A mop roller on our floor robot is driven at its middle by a belt that runs between two flat arms, 25.4 mm apart. The gap between the arms is open all round. Close it, so that neither lint nor fingers reach the belt.

From the roller's axis, which lies 34 mm above the floor:
- large pulley on the axis, 42 mm across;
- motor 32 mm ahead and 55.5 mm up, its screws and washers reaching 18.5 mm from there once it is shifted 1 mm to tension the belt;
- two 10 mm bars that tie the arms together, one 10 mm behind and 58 mm up, the other 60 mm ahead and 38 mm up.

A lifting link, 14 mm wide with a 16 mm eye, hangs on the rear bar. It comes from above and must stay in the middle. A wiping pad about 9 mm thick is stuck under the guard, its face level with the 68 mm roller. Each of 200 robots a year needs one.

The arms already form two sides of a box, so I only need the rim between them. It is a ring 25.2 mm wide, open at both faces, which slips between the arms with 0.1 mm at each side.

Round the roller the outside radius is 24.5 mm. That leaves 9.5 mm down to the floor for the pad. The 2 mm wall clears the pulley by 1.5 mm, and round the motor the inside radius of 19.5 mm clears the washers by 1 mm.

The outline also takes in both tie bars. They pass through 10.4 mm holes and so hold the guard in place; it needs no screws of its own.

At the rear bar the guard is cut to a fork with a 14.6 mm gap. Its two cheeks, 5.3 mm each, keep the link in the middle.

Fork, thin rim and holes come out of the powder in one piece. I use sintered PA12, as 200 a year don't carry a mould.

The part in CadQuery (millimetres):

```python
"""Belt guard. Closes the room between the mop's arms round the belt; the bars pass through it, and its fork centres the lift link.

The origin lies on the floor midway between the arms, 195 mm ahead of the roller's axis and 34 mm below it; y points to the rear and z up.
"""

import math
import cadquery as cq

SMALL_WALL = 2
PLATE_Z = 130
SHAFT_D = 10
RING_T = 2.5
BELT_PITCH = 3
MOP_TEETH = (24, 40)
MOP_BELT = 75
PULLEY_HUB_L, PULLEY_FLANGE_T, PULLEY_FACE = 7.5, 1.2, 10.3
MOP_Y = 195
MOP_D = 68
MOP_BEARING_W = 8
MOP_END_PLAY = 0.1
MOP_Z = MOP_D / 2
MOP_ARM_T = 8
MOP_MOTOR_TURN = 120
GUARD_RADII, BAR_EYE_R = (24.5, 21.5), 8  # round roller and motor
BAR_Y = 205
BAR_Z = 92
FRONT_BAR = (135, 72)
LINK_W = 14


def sin(angle):
    return math.sin(math.radians(angle))


def cos(angle):
    return math.cos(math.radians(angle))


def band(plane, circles):
    """The outline that a band takes round circles (x, y, radius), listed anticlockwise."""
    runs = []
    for (x0, y0, r0), (x1, y1, r1) in zip(circles, circles[1:] + circles[:1]):
        way = math.degrees(math.atan2(y1 - y0, x1 - x0) - math.acos((r0 - r1) / math.hypot(x1 - x0, y1 - y0)))
        runs.append(((x0 + r0 * cos(way), y0 + r0 * sin(way)), (x1 + r1 * cos(way), y1 + r1 * sin(way))))
    outline = cq.Workplane(plane).moveTo(*runs[0][0])
    for run, following in zip(runs, runs[1:] + runs[:1]):
        outline = outline.lineTo(*run[1]).tangentArcPoint(following[0], relative=False)
    return outline.close()


def solve(function, low, high):
    """Where a rising function passes zero."""
    for _ in range(50):
        middle = (low + high) / 2
        low, high = (middle, high) if function(middle) < 0 else (low, middle)
    return low


def belt_centres(teeth, belt):
    r1, r2 = (n * BELT_PITCH / math.tau for n in teeth)
    return solve(lambda c: 2 * math.sqrt(c * c - (r2 - r1) ** 2) + math.pi * (r1 + r2) + 2 * (r2 - r1) * math.asin((r2 - r1) / c) - belt * BELT_PITCH, r1 + r2, 200)


PULLEY_L = PULLEY_HUB_L + 2 * PULLEY_FLANGE_T + PULLEY_FACE
MOP_ARM_X = PULLEY_L / 2 + RING_T + MOP_END_PLAY + MOP_BEARING_W / 2
MOP_ARM_IN = MOP_ARM_X - MOP_ARM_T / 2
MOP_CENTRES = belt_centres(MOP_TEETH, MOP_BELT)
MOP_MOTOR_Y, MOP_MOTOR_Z = MOP_Y + MOP_CENTRES * cos(MOP_MOTOR_TURN), MOP_Z + MOP_CENTRES * sin(MOP_MOTOR_TURN)
MOP_BARS = [(BAR_Y, BAR_Z), FRONT_BAR]

roller, motor = (MOP_Y, MOP_Z), (MOP_MOTOR_Y, MOP_MOTOR_Z)
body = band("YZ", [(*roller, GUARD_RADII[0]), (BAR_Y, BAR_Z, BAR_EYE_R), (*motor, GUARD_RADII[1]), (*FRONT_BAR, BAR_EYE_R)]).extrude(MOP_ARM_IN - 0.1, both=True)
belt_room = band("YZ", [(*roller, GUARD_RADII[0] - SMALL_WALL), (*motor, GUARD_RADII[1] - SMALL_WALL)]).extrude(MOP_ARM_IN, both=True)
bars = cq.Workplane("YZ").pushPoints(MOP_BARS).circle((SHAFT_D + 0.4) / 2).extrude(MOP_ARM_IN, both=True)
fork_z = BAR_Z - BAR_EYE_R - 2
fork = cq.Workplane(origin=(0, BAR_Y, fork_z)).box(LINK_W + 0.6, 2 * BAR_EYE_R + 4, PLATE_Z - fork_z, centered=(True, True, False))

result = body.cut(belt_room).cut(bars).cut(fork)
```
